The laminated core of a dry-type transformer is insulated from its steel frame and must be earthed at one point only. Design that one connection.

The datum is an M8 tapped hole in the flat top of the upper clamp, on a bare steel seat. The screw has a spring washer 18 mm across. Toward the core, 54 mm from the hole, two of the upper yoke's upright sheets can be parted while it is stacked. Their top edges lie 2.5 mm below the clamp's top. The connection must reach at least 30 mm down between them, and the yoke must still clamp up tight. The sheets are 0.27 mm thick.

It carries only the core's small charging current, in air up to 40 °C. One goes into each of 300 units a year.

A thin strip suits both ends: it slips between the core's sheets and lies flat under a screw. I make it of copper 0.5 thick, about as much as two sheets, so the yoke closes on it with little disturbance. The clamped stack then holds it without any fastener in the core.

The strip runs level from the screw and turns down at 54 mm, with an inside radius of 1. Its end is 40 below the clamp's top, so 40 - 2.5 = 37.5 mm sit between the sheets, against the 30 asked for.

It is 20 wide, so the 18 mm washer bears on copper all round its 9 mm hole. It ends 14 beyond the hole's centre.

The blank is laser-cut, as 300 a year do not call for a die. After bending it is tinned, which keeps the contact with the bare steel sound.

CAD program (CadQuery, mm):

```python
"""Core earth strip. Its origin is its bolt's place on the clamp's top."""

import cadquery as cq

CORE_STEPS = [(145, 74), (135, 87), (125, 96), (110, 106), (95, 113), (75, 120), (50, 126)]  # sheet width, half depth of the stack
CORE_Y = CORE_STEPS[-1][1]
TIE_T = 6
STRIP_T = 2
EARTH_STRIP_Y = 108
EARTH_STRIP_W = 20
EARTH_STRIP_T = 0.5
EARTH_STRIP_DEPTH = 40
EARTH_STRIP_BEND, EARTH_STRIP_END = 1, 14
CLAMP_Y = CORE_Y + STRIP_T + TIE_T
GAUGE_Y = CLAMP_Y + 28
CLEAR = {4: 4.5, 6: 6.6, 8: 9, 10: 11, 12: 13.5}  # ISO 273, medium

inner_y = EARTH_STRIP_Y - GAUGE_Y + EARTH_STRIP_T / 2
outer_bend = EARTH_STRIP_BEND + EARTH_STRIP_T

result = (
    cq.Workplane("YZ")
    .moveTo(EARTH_STRIP_END, 0)
    .lineTo(inner_y + EARTH_STRIP_BEND, 0)
    .tangentArcPoint((-EARTH_STRIP_BEND, -EARTH_STRIP_BEND))
    .lineTo(inner_y, -EARTH_STRIP_DEPTH)
    .hLine(-EARTH_STRIP_T)
    .lineTo(inner_y - EARTH_STRIP_T, -EARTH_STRIP_BEND)
    .tangentArcPoint((outer_bend, outer_bend))
    .lineTo(EARTH_STRIP_END, EARTH_STRIP_T)
    .close()
    .extrude(EARTH_STRIP_W / 2, both=True)
    .faces(">Z")
    .workplane(origin=(0, 0, 0))
    .hole(CLEAR[8])
)
```
